Design the piece that hangs a floor wheel's gearmotor from the end of a robot's rocking beam. One shape should serve left and right; we need 100 a year.

Datum: the motor's axis, and the plane of its mounting face.

- Motor: 40 mm spigot, four M6 threads on a 64 mm circle at 45°. It lies inboard of the plane.
- Beam: steel tube, 40 mm wide and 60 high, ends on the same plane, its centre 98.5 mm above the axis.
- Wheel: its inner side begins 16 mm outboard, its middle is at 55 mm, its radius is 101.5 mm.
- The beam pivots about its own middle, 314 mm inboard. The swing must end at 1°, against a fixed cross tube whose underside is 172.5 mm above the axis, from 112.5 to 152.5 mm behind it.

The wheel carries 850 N and pushes sideways at the ground with up to 600 N.

Motor and beam meet on one plane, so a single flat plate does the job. It is laser cut from 10 mm S355 and welded to the beam's end, and it leaves 6 mm to the wheel. The motor's screws have their heads in that gap, so they must be button heads: 3.3 mm high, they leave 2.7 mm. Cap heads, 6 mm high, would rub on the wheel.

The weakest section runs through the spigot hole, where 54 mm of width remains. The sideways push gives 600 × 0.1015 = 61 N m and the wheel load 850 × 0.050 = 43 N m. Over a section modulus of 900 mm³ that is about 115 MPa, a third of the yield strength.

A horn at the rear makes the stop, so no extra piece is needed. Its top lies 5.6 mm under the cross tube, because the plate's outer face, 324 mm from the pivot, rises by 324 × sin 1°. It reaches 30 mm under the tube.

The 40.3 mm hole centres the motor. The four 6.6 mm screw holes are drilled in a jig after cutting. Holes that go straight through let the same plate serve both sides.

The part in CadQuery (millimetres):

```python
"""Rocker cheek."""

import math
import cadquery as cq

SHEET = 2
CLEAR = {2.5: 2.9, 3: 3.4, 4: 4.5, 5: 5.5, 6: 6.6, 8: 9, 10: 11, 14: 15.5}  # clearance holes
DECK_Z = 336
FRAME_TUBE = (40, 60, 3)  # chassis
FRAME_TOP = DECK_Z - SHEET
FRAME_UNDER = FRAME_TOP - FRAME_TUBE[1]
CROSS_Y = (240, 505, 665, 925)
WHEEL_D = 203
WHEEL_Y = (CROSS_Y[0] + CROSS_Y[1]) / 2
WHEEL_HANGER_X = 314
WHEEL_PLATE_T = 10
WHEEL_PILOT = 40
WHEEL_PCD = 64
ROCKER_Z, ROCKER_SWING = 200, 1  # the rear wheels share a rocker, so that all four carry with one of them 13 high or low


def slab(points, z0, z1):
    """Extrudes an outline; a third number on a point is a corner radius."""
    body = cq.Workplane("XY", origin=(0, 0, z0)).polyline([p[:2] for p in points]).close().extrude(z1 - z0)
    for x, y, r in (p for p in points if len(p) == 3 and p[2]):
        body = body.edges(cq.selectors.NearestToPointSelector((x, y, (z0 + z1) / 2))).fillet(r)
    return body


def make_rocker_cheek():
    """Its horn meets the cross tube behind it at the end of the swing."""
    swing, horn = math.radians(ROCKER_SWING), CROSS_Y[1] - WHEEL_Y + 10
    top = (FRAME_UNDER - ROCKER_Z - (WHEEL_HANGER_X + WHEEL_PLATE_T) * math.sin(swing)) / math.cos(swing) + ROCKER_Z - WHEEL_D / 2
    cheek = slab([(44, -42, 20), (56, 105, 20), (horn, top - 22, 5), (horn, top, 3), (horn - 45, top, 10), (-56, 132, 20), (-44, -42, 20)], 0, WHEEL_PLATE_T)
    return (
        cheek.faces(">Z")
        .workplane(origin=(0, 0, 0))
        .hole(WHEEL_PILOT + 0.3)
        .faces(">Z")
        .workplane(origin=(0, 0, 0))
        .polarArray(WHEEL_PCD / 2, 45, 360, 4)
        .hole(CLEAR[6])
    )


result = make_rocker_cheek()
```
